In the vise of a band saw, a bar of up to 90 mm round is clamped against this jaw with 2500 N, and the band adds up to 500 N the same way, both 45 mm above the bed. The jaw stands against the bed's end face, which is 164 mm wide and has M10 threads 11 mm below the bed's top, 38 mm to each side of the middle; the bar must lie parallel to that face. Behind it, indoors among dry chips, a plate swivels 31 mm below the bed's top, with a 28 mm boss that rises 4 mm higher, centred 26 mm behind the end face and 88 mm from the middle; the yearly need is 2,000.

The jaw sets the bar's direction, so its front is one milled plane: the lower part seats on the bed's end and the upper part touches the bar. I sand cast it in grey iron, which gives the wedge and the bevel without cutting.

It rises 48 mm above the bed, 3 mm past the middle of a 90 mm round. It is 18 mm thick at the bed and 8.5 mm at the top, since the bending moment falls to nothing there. At the bolts, counting 142 mm of width and the 16.5 mm left under the spot faces, the nominal stress is 3000 x 56 x 6 / (142 x 16.5²) = 26 MPa, which is low for iron.

The jaw reaches 29 mm below the bed's top. That gives the bolts 18 mm of leverage over its lower edge and leaves 2 mm above the swivelling plate. The lowest 10 mm of its back is bevelled to clear the boss. Shallow V grooves cross the face, and two 7 mm holes pass through it.

The part in build123d (millimetres):

```python
"""Fixed jaw. Its face stands on the origin, level with the bed."""

from math import radians, tan
from build123d import *

X, Y, Z = Vector(1, 0, 0), Vector(0, 1, 0), Vector(0, 0, 1)
CUT = Mode.SUBTRACT
DRAFT = 1.5
STOCK = 3
SPOT = 1.5
SPOT_D = {8: 18, 10: 22}
JAW_HALF = 82
JAW_H = 48
JAW_T = 18
JAW_DROP = 29
JAW_TIP, JAW_HEEL = 8.5, 10  # it is a wedge above the bed; the bevel on its heel clears the swivel's boss
JAW_HOLE, JAW_HOLE_Y, JAW_HOLE_Z = 7, (-41, 41), 25
JAW_BOLT = 10
JAW_BOLT_Y = (-38, 38)
JAW_BOLT_DROP = 11
HATCH, HATCH_DEPTH = 16, {-45: 0.5, 45: 0.6}
CLEAR = {3: 3.4, 4: 4.5, 5: 5.5, 6: 6.6, 8: 9, 10: 11}


def aim(at, way, across=None):
    """The place at a point whose z axis points along way."""
    way = Vector(way).normalized()
    return Plane(at, across or (Y.cross(way) if abs(way.Y) < 0.9 else way.cross(Z) * way.Y), way).location


def point(frame, x=0, y=0, z=0):
    return (frame * Pos(x, y, z)).position


def way_of(frame, way=Z):
    return point(frame, *way) - frame.position


def outline(*corners):
    """A sketch through corners (x, y) or (x, y, radius)."""
    area = sum(a[0] * b[1] - b[0] * a[1] for a, b in zip(corners, corners[1:] + corners[:1]))
    with BuildSketch(mode=Mode.PRIVATE) as sketch:
        Polygon(*[c[:2] for c in corners[:: 1 if area > 0 else -1]], align=None)
        for corner in corners:
            if len(corner) == 3 and corner[2]:
                fillet(sketch.vertices().sort_by_distance((*corner[:2], 0))[0], corner[2])
    return sketch.sketch


def oblong(xs, ys, r=0):
    return outline((xs[0], ys[0], r), (xs[1], ys[0], r), (xs[1], ys[1], r), (xs[0], ys[1], r))


def prism(sketch, zs, mode=Mode.ADD, on=Location(), taper=0):
    """Extrudes a sketch from one height to another in the frame on."""
    extrude(on * Pos(0, 0, zs[0]) * sketch, abs(zs[1] - zs[0]), way_of(on) * (1 if zs[1] > zs[0] else -1), taper=taper, mode=mode)


ALONG_X = Plane.YZ.location  # sketches in y and z


def side_prism(sketch, ys, mode=Mode.ADD, on=Location()):
    """Extrudes a sketch in x and z along y."""
    prism(sketch, (-ys[1], -ys[0]), mode, on * Plane.XZ.location)


def machined(at, way):
    """Takes off all stock beyond a face."""
    split(bisect_by=Plane(at, z_dir=way), keep=Keep.BOTTOM)


def boss(d, at, way, length, mode=Mode.ADD, on=Location(), tip=None):
    with Locations(on * aim(at, way)):
        if tip is None:
            Cylinder(d / 2, length, align=(Align.CENTER, Align.CENTER, Align.MIN), mode=mode)
        else:
            Cone(d / 2, tip / 2, length, align=(Align.CENTER, Align.CENTER, Align.MIN), mode=mode)


def bore(d, at, way, depth, on=Location(), tip=None):
    boss(d, at, way, depth, CUT, on, tip)


def hatch_lines():
    """The ends of the V grooves in the fixed jaw's face, along their roots."""
    lines = []
    for slant, depth in HATCH_DEPTH.items():
        run = tan(radians(slant))
        for k in range(-6, 7):
            heights = sorted(JAW_H / 2 + (y - k * HATCH) / run for y in (-JAW_HALF - 2, JAW_HALF + 2))
            lines.append([Vector(depth, k * HATCH + (z - JAW_H / 2) * run, z) for z in (max(heights[0], -2), min(heights[1], JAW_H + 2))])
    return lines


def fixed_jaw_casting():
    with BuildPart() as jaw:
        prism(oblong((-JAW_HALF, JAW_HALF), (-JAW_DROP, JAW_H), 2.5), (-STOCK, JAW_T), on=ALONG_X, taper=DRAFT)
        side_prism(outline((JAW_T, 0), (JAW_TIP, JAW_H), (JAW_T + 1, JAW_H)), (-JAW_HALF, JAW_HALF), CUT)
        side_prism(outline((JAW_T, JAW_HEEL - JAW_DROP), (JAW_HEEL, -JAW_DROP), (JAW_T + 1, -JAW_DROP)), (-JAW_HALF, JAW_HALF), CUT)
        back = jaw.faces().filter_by(lambda face: face.normal_at().X > 0.7).edges()
        fillet([edge for edge in back if back.count(edge) == 1], 1.5)
    return jaw.part


with BuildPart() as jaw:
    add(fixed_jaw_casting())
    machined((0, 0, 0), -X)
    for depth in HATCH_DEPTH.values():
        with BuildPart(mode=CUT):
            for start, end in hatch_lines():
                if start.X == depth:
                    prism(outline((-1, -1), (0, 0), (-1, 1)), (0, (end - start).length), on=aim(start, end - start, X))
                    revolve(aim(start, end - start, X) * outline((0, 0), (-1, -1), (-1, 0)), Axis(start, X), 180)
    for y in JAW_HOLE_Y:
        bore(JAW_HOLE, (0, y, JAW_HOLE_Z), X, JAW_T)
    for y in JAW_BOLT_Y:
        bore(CLEAR[JAW_BOLT], (0, y, -JAW_BOLT_DROP), X, JAW_T)
        bore(SPOT_D[JAW_BOLT], (JAW_T - SPOT, y, -JAW_BOLT_DROP), X, 2 * SPOT)

result = jaw.part
```
